Design the larger gear of a right-angle pair in a robot's wrist; it turns the tool. The pinion has 9 straight teeth of module 2 at the heel, 8 mm wide and shifted by +0.3. The wheel must turn at a quarter of its speed and pass 10 N m at peak, both ways.

The datum is the point where the two axes cross. The wheel's shaft is ground to 11.52 mm and ends at 14.5 with an M4 thread. A shim on it ends at 3.5, and a 4 x 4 x 8 key stands 1.5 mm proud.

Four screw heads circle the shaft between radii of 14.2 and 19.8 and reach level 5.5. They don't turn with the wheel. The room is 74 mm in diameter and ends at 16, or at 21 inside a radius of 32.

It runs in fluid grease and must come off for service without harm to the bearings. 1,500 a year.

A quarter of the speed means 36 teeth, shifted by -0.3 to suit the pinion. That makes the wheel 72.5 mm across, a close fit in the 74 mm room.

The screw heads decide the section. Hub and teeth both reach toward the crossing point, and between them I recess the wheel back to level 9.8, so the heads stand 4.3 mm clear of the web; beside the hub they have 2.2 mm. The web behind is 5.2 mm thick. The hub is 24 mm in diameter and runs from the shim at 3.5 to 15, just past the shaft's end, so a washer and screw can clamp it.

The 11.5 mm bore is pressed on and carries the torque by its grip, with the key behind it. A wheel that tight needs a way off, so the web has two M5 threads for a puller.

The blank is turned from 16MnCr5 and the teeth are milled. After case-hardening the bore is ground, and the wheel is lapped with its pinion.

The model, in FreeCAD:

```python
"""Bevel wheel."""

import math
import FreeCAD as App
import Part
from FreeCAD import Vector


class Bevel:
    def __init__(self, module, teeth, mate, shift, face):
        self.module, self.teeth, self.mate, self.shift, self.face = module, teeth, mate, shift, face


class Key:
    """DIN 6885: A has round ends, B square ones."""

    def __init__(self, width, height, length, sunk, form="A"):
        self.width, self.height, self.length, self.sunk, self.form = width, height, length, sunk, form


class Hub:
    """Of a bevel wheel; puller: the circle of its two threads."""

    def __init__(self, bore, outside, nose, key, key_at, screw, puller):
        self.bore, self.outside, self.nose = bore, outside, nose
        self.key, self.key_at, self.screw, self.puller = key, key_at, screw, puller


def polar(radius, angle, about=(0, 0)):
    return about[0] + radius * math.cos(math.radians(angle)), about[1] + radius * math.sin(math.radians(angle))


def bolt_circle(diameter, count, first=0, about=(0, 0)):
    return [polar(diameter / 2, first + 360 * k / count, about) for k in range(count)]


BEVEL_WHEEL = Bevel(2, 36, 9, -0.3, 8)
BEVEL_TIP, BEVEL_ROOT, BEVEL_PLAY = 0.8, 1, 0.005  # stub teeth, in modules; a shim behind each gear sets its mesh to 0.02 mm of play
BEVEL_WEB = 9.8
BEVEL_BACK = 15
BEVEL_HUB = Hub(11.5, 24, 3.5, Key(4, 4, 8, 2.5), 39, 4, 36)  # at a friction of 0.1 its fit holds 24 N m; key_at counts from the wrist's centre, 30 short of the datum


def polygon_face(points):
    return Part.Face(Part.makePolygon(points + points[:1]))


def section(corners):
    """Half section of a round body from corners (r, z), to revolve about z."""
    return polygon_face([Vector(r, 0, z) for r, z in corners])


def half_tooth(module, teeth, shift, play, radius):
    """Half the angle, in degrees, that an involute tooth of 20 degrees covers at that radius."""
    pressure = math.radians(20)
    there = math.acos(min(1, module * teeth / 2 * math.cos(pressure) / radius))
    return math.degrees((math.pi / 2 + 2 * shift * math.tan(pressure) - play) / teeth + math.tan(pressure) - pressure - math.tan(there) + there)


def bevel_point(gear, height, part=1.0):
    """(r, z) of a point at that height over the pitch cone, at the heel (part 1) or nearer the apex, which is the origin."""
    cone, reach = math.atan2(gear.teeth, gear.mate), gear.module * math.hypot(gear.teeth, gear.mate) / 2
    return part * (reach * math.sin(cone) + height * math.cos(cone)), part * (reach * math.cos(cone) - height * math.sin(cone))


def bevel_sizes(gear):
    """Heights of tip and root at the heel, and the toe's part of the cone's length."""
    return (BEVEL_TIP + gear.shift) * gear.module, (gear.shift - BEVEL_ROOT) * gear.module, 1 - 2 * gear.face / gear.module / math.hypot(gear.teeth, gear.mate)


def bevel_flank(gear):
    """Half a tooth gap at the heel, from the root outward: (half width, height)."""
    tip, root, _ = bevel_sizes(gear)
    teeth = gear.teeth * math.hypot(gear.teeth, gear.mate) / gear.mate
    pitch, points = gear.module * teeth / 2, []
    for t in (0, 0.2, 0.3, 0.4, 0.5, 0.6, 0.72, 0.86, 1, 1.25):
        r = pitch + root + t * (tip - root)
        along, across = polar(r, 180 / teeth - max(half_tooth(gear.module, teeth, gear.shift, BEVEL_PLAY, r), 6 / teeth))
        points.append((across, along - pitch))
    return points


def bevel_gaps(gear):
    """The gaps of straight bevel teeth, to cut from the blank."""
    flank, ends = bevel_flank(gear), []
    for part in (bevel_sizes(gear)[2] - 0.05, 1.05):
        corners = [(s * u * part, *bevel_point(gear, h, part)) for s in (1, -1) for u, h in flank[::s]]
        ends.append([Vector(r, u, z) for u, r, z in corners])
    toe, heel = ends
    sides = [[toe[k - 1], toe[k], heel[k], heel[k - 1]] for k in range(len(toe))]
    gap = Part.Solid(Part.Shell([polygon_face(corners) for corners in [toe[::-1], heel] + sides]))
    return [gap.rotated(Vector(0, 0, 0), Vector(0, 0, 1), 360 * (k + 0.5) / gear.teeth) for k in range(gear.teeth)]


def keyway_top(key, bore):
    return bore / 2 + key.height - key.sunk + 0.2


def keyway(key, bore):
    return Part.makeBox(keyway_top(key, bore), key.width, 1200, Vector(0, -key.width / 2, -600))


def bevel_rim(gear):
    """Corners of a bevel blank: the tips at toe and heel."""
    tip, _, toe = bevel_sizes(gear)
    return [bevel_point(gear, tip, toe), bevel_point(gear, tip)]


def bevel_wheel_section(hub, web=BEVEL_WEB, lead=0.3):
    (toe, heel), r, bore = bevel_rim(BEVEL_WHEEL), hub.outside / 2, hub.bore / 2
    return section([(r, hub.nose), (r, web), (toe[0], web), toe, heel, (heel[0], BEVEL_BACK - 1), (heel[0] - 1, BEVEL_BACK),
                    (bore + lead, BEVEL_BACK), (bore, BEVEL_BACK - lead), (bore, hub.nose + lead), (bore + lead, hub.nose)])


def puller_holes(hub):
    """Threads to draw a bevel wheel off; a stud in the shaft's end draws it on."""
    return [Part.makeCylinder(5 / 2, BEVEL_BACK - BEVEL_WEB, Vector(x, y, BEVEL_WEB)) for x, y in bolt_circle(hub.puller, 2, 90)]


hub = BEVEL_HUB

wheel = bevel_wheel_section(hub).revolve(Vector(0, 0, 0), Vector(0, 0, 1), 360)
wheel = wheel.cut(bevel_gaps(BEVEL_WHEEL))
wheel = wheel.cut(keyway(hub.key, hub.bore))
wheel = wheel.cut(puller_holes(hub))

result = wheel.removeSplitter()
Part.show(result)
```
